Air leaves a powder mixer upward through a cloth filter. The cloth is drawn over a round cage from below. The floor of this cage keeps the cloth's flat bottom from being pushed in.

- The cage is a tube of 1.5 mm sheet in 316 stainless steel, 217 mm inside. The floor closes its lower end.
- At least a third of the floor must be open to the air.
- No opening may be wider than 10 mm, or the cloth bulges through.
- A clogged cloth presses up with 100 N, spread evenly.
- Product dust reaches it, and it is washed at 80 °C.
- Volume: 12 a year.

I cut the floor by laser from 1.5 mm sheet in 316, the same as the cage, so the thin weld joins equal thicknesses. At 216.8 mm across it drops in with 0.1 mm all round.

Slots give more open area than round holes for the same width of opening. Thirteen slots, 7 mm wide with 7 mm bars between them, open 37% of the disc. Their lengths follow the circle and leave a closed rim at least 12 mm wide, which stays flat when the edge is welded.

The longest bar spans 188 mm. Its share of the 100 N is 7 N, which bends the 7 x 1.5 section to about 63 N/mm², even if its ends were free to turn. All slots have round ends, with no sharp corners to hold dust.

The part in build123d (millimetres):

```python
"""Cage floor."""

from math import sqrt
from build123d import *

SEAM_GAP = 0.1  # round a plate that is welded into an opening
CAGE_D = 220
CAGE_T = 1.5
CAGE_SLOT = (76, 7)

r, width = CAGE_D / 2 - CAGE_T - SEAM_GAP, CAGE_SLOT[1]
with BuildPart() as floor:  # carries the filter's bottom
    with BuildSketch():
        Circle(r)
        for y in range(-12 * width, 13 * width, 2 * width):
            with Locations((0, y)):
                SlotOverall(2 * round(sqrt((r - 2 * width) ** 2 - y * y)), width, mode=Mode.SUBTRACT)
    extrude(amount=CAGE_T)

result = floor.part
```
